A spring-closed brake needs a base plate on the rear of its motor, which also serves as its first friction surface. Datum: shaft axis and the plate's seat on the motor, z rearward.

- Motor: 26 mm bore for centring; tapped M4 holes at radius 21.5 and 45, 135, 250 and 315°.
- Shaft 14 mm; a splined hub 23 mm across begins at z = 3.
- First disc: lining from 53 to 61 mm diameter, lying at z = 3.5, pressed with 360 N.
- Brake housing: 83 mm rim seated at z = 4.5, register 77 mm and 1.8 deep. M4 screws at radius 34.5 and 25, 145 and 265°.
- Three 4 mm dowels at radius 34.5 and 85, 215 and 315° keep the brake's loose plates from turning: 9.2 N m together.
- The brake's working gap is only 0.25 mm, and this part's heights enter into it.

The lining rubs on this part, dowels are pressed into it and screws pull on its threads, so it is C45 steel. It is round with shallow steps, which suits turning from bar.

The friction surface is the floor of a 62 mm recess at z = 3.5. It is turned in the same set-up as the housing's seat at 4.5, because the 1 mm between them enters straight into the 0.25 mm gap.

The screws to the motor sit in that floor. Their countersinks reach 26 mm from the axis, just inside the lining's 26.5 mm, so the rubbing track is unbroken. A deeper recess, 25 mm across with its floor at z = 2, gives the hub 1 mm of room.

Outside the recess a raised register of 76.95 mm centres the brake housing. It makes the plate 6 mm thick there, which gives the M4 threads and the pressed dowels their length. Shared evenly, each dowel takes 9,200/34.5/3 = 89 N. A 25.96 mm spigot centres the plate on the motor.

The part in build123d (millimetres):

```python
"""Brake adapter. The floor of its wide recess is the brake's first friction face."""

import math
from build123d import *

ADAPTER_L = 4.5
LEAD_IN = 0.5
COVER_BORE = 26
ADAPTER_SCREW_R, ADAPTER_SCREW_ANGLES = 21.5, (45, 135, 250, 315)  # uneven, so the adapter fits one way only
BRAKE_RIM_D = 83
BRAKE_SCREW_R, BRAKE_SCREW_ANGLES = 34.5, (25, 145, 265)
BRAKE_REGISTER_D, BRAKE_REGISTER_L = 77, 1.5
ADAPTER_FACE, DISC_ROOM_D = 3.5, 62  # the adapter's friction face, from its seat on the motor
ADAPTER_BORE, ADAPTER_SPIGOT_L, HUB_ROOM_D, HUB_ROOM_FLOOR = 15, 3, 25, 2
ADAPTER_REGISTER_D, ADAPTER_SPIGOT_D = BRAKE_REGISTER_D - 0.05, COVER_BORE - 0.04
GUIDE_D = 4
GUIDE_R, GUIDE_ANGLES = 34.5, (85, 215, 315)  # uneven, so the housing fits one way only
GUIDE_SEAT = GUIDE_D - 0.02
CLEARANCE = {2.5: 2.9, 4: 4.5}
COUNTERSINK = {2.5: 5.6, 4: 8.96}


def polar(radius, angle):
    return radius * math.cos(math.radians(angle)), radius * math.sin(math.radians(angle))


def outline(corners, plane=Plane.XY):
    """A sketch through corners (x, y) or (x, y, radius)."""
    with BuildSketch(plane) as sketch:
        Polygon(*[c[:2] for c in corners], align=None)
        for radius in sorted({c[2] for c in corners if len(c) > 2}):
            spots = [Vector(c[:2]) for c in corners if c[2:] == (radius,)]
            fillet([v for v in sketch.vertices() if any((Vector(v) - p).length < 1e-6 for p in spots)], radius)
    return sketch.sketch


def section(corners):
    """Half a section (radius, z), to be revolved about z."""
    return outline(corners, Plane.XZ)


face, register, spigot = ADAPTER_L + BRAKE_REGISTER_L, ADAPTER_REGISTER_D / 2, ADAPTER_SPIGOT_D / 2
rim, room = BRAKE_RIM_D / 2, DISC_ROOM_D / 2
with BuildPart() as adapter:
    revolve(section([(ADAPTER_BORE / 2, -ADAPTER_SPIGOT_L), (spigot - LEAD_IN, -ADAPTER_SPIGOT_L), (spigot, LEAD_IN - ADAPTER_SPIGOT_L), (spigot, 0), (rim - 0.3, 0), (rim, 0.3),
                     (rim, ADAPTER_L - 0.3), (rim - 0.3, ADAPTER_L), (register, ADAPTER_L), (register, face - 0.4), (register - 0.4, face), (room + 0.3, face), (room, face - 0.3),
                     (room, ADAPTER_FACE), (HUB_ROOM_D / 2, ADAPTER_FACE), (HUB_ROOM_D / 2, HUB_ROOM_FLOOR), (ADAPTER_BORE / 2, HUB_ROOM_FLOOR)]), Axis.Z)
    with Locations(*[(*polar(ADAPTER_SCREW_R, a), ADAPTER_FACE) for a in ADAPTER_SCREW_ANGLES]):
        CounterSinkHole(CLEARANCE[4] / 2, COUNTERSINK[4] / 2, counter_sink_angle=90)
    with Locations(*[(*polar(BRAKE_SCREW_R, a), face) for a in BRAKE_SCREW_ANGLES]):
        Hole(4 / 2)
    with Locations(*[(*polar(GUIDE_R, a), face) for a in GUIDE_ANGLES]):
        CounterSinkHole(GUIDE_SEAT / 2, GUIDE_SEAT / 2 + 0.3, counter_sink_angle=90)

result = adapter.part
```
